A safety scanner looks out through a slot round the end of a vehicle. Close off the back of that slot, so that hands and rubbish stay out of the electrics, without blocking the view.

Origin: the scanner's axis, at the top of the slot's floor sheet; y runs into the vehicle. The beam sweeps 22 mm above the floor sheet. At each side it passes the slot's rear edge, at x = ±300, y = 120. The scanner's housing is 102 mm wide and ends at y = 52.5. The side walls' inner faces are at x = ±294, and their top flanges begin at z = 76. The floor sheet's rear edge is at y = 70 up to x = ±60, and runs from there to y = 124 at x = ±292.

The part also carries an aerial or a sounder: 22 mm hole, head up to 40 mm across and 12 mm high, facing the slot. 400 a year.

The extreme beams run from the axis to the slot's rear corners, about 22° behind square. The guard has to stay behind them, yet in front of the floor sheet's rear edge. A shallow V does both.

I laser-cut 2 mm DC01 and fold it twice. The middle is 120 mm wide at y = 62, which is 9.5 mm behind the scanner. Two wings run back by about 13° to x = ±286, y = 116. The beam passes just in front of their tips and well clear elsewhere. The lower edge stands on the floor sheet, a few millimetres in from its rear edge, and is stitch-welded there.

At 72 mm high, the guard ends 4 mm under the side walls' flanges, so it goes in without forcing.

The 22.3 mm hole is in one wing, at x = -190 and z = 48. The 40 mm head then ends 6 mm above the beam.

CAD program (CadQuery, mm):

```python
"""Slot guard, drawn where it stands in the vehicle: the brief's origin, on the scanner's axis at the top of the floor sheet, is at (0, -670, 288) here."""

import math
import cadquery as cq

HALF_W = 300
DECK_Z = 370
SKIN = 2
SKIN_R = 3
SLOT_Z0 = 288
SLOT_Y = 550
GUARD_Y, GUARD_X, GUARD_HOLE_X = 608, 60, -190  # V-shaped back of the slot
PANEL_HOLE = 22.3
WALL = 4
OUTER_X, TOP_Z = HALF_W - SKIN, DECK_Z - SKIN
INNER_X = OUTER_X - WALL

GUARD_LINE = [(-INNER_X + 8, -SLOT_Y - 4), (-GUARD_X, -GUARD_Y), (GUARD_X, -GUARD_Y), (INNER_X - 8, -SLOT_Y - 4)]
GUARD_WING = (cq.Vector(*GUARD_LINE[1]) - cq.Vector(*GUARD_LINE[0])).normalized()
GUARD_FACE = GUARD_WING.cross(cq.Vector(0, 0, 1))
GUARD_HOLE = (GUARD_HOLE_X, -GUARD_Y + (GUARD_HOLE_X + GUARD_X) * GUARD_WING.y / GUARD_WING.x, 336)


def make_slot_guard():
    # the metal lies on the +y side of GUARD_LINE
    end_x = GUARD_LINE[3][0] + SKIN * GUARD_WING.y
    end_y = GUARD_LINE[3][1] + SKIN * GUARD_WING.x
    bend_x = GUARD_X - SKIN * math.tan(math.atan2(-GUARD_WING.y, GUARD_WING.x) / 2)
    bend_y = -GUARD_Y + SKIN
    inside = [(end_x, end_y), (bend_x, bend_y), (-bend_x, bend_y), (-end_x, end_y)]

    guard = (
        cq.Workplane("XY", origin=(0, 0, SLOT_Z0))
        .polyline(GUARD_LINE + inside)
        .close()
        .extrude(TOP_Z - WALL - 4 - SLOT_Z0)
    )
    guard = guard.edges("|Z").edges(">>Y[1]").fillet(SKIN_R)  # inside of the bends
    guard = guard.edges("|Z").edges("<Y").fillet(SKIN_R + SKIN)  # outside of the bends

    hole = (
        cq.Workplane(cq.Plane(origin=GUARD_HOLE, xDir=(0, 0, 1), normal=GUARD_FACE))
        .circle(PANEL_HOLE / 2)
        .extrude(-SKIN)
    )
    return guard.cut(hole)


result = make_slot_guard()
```
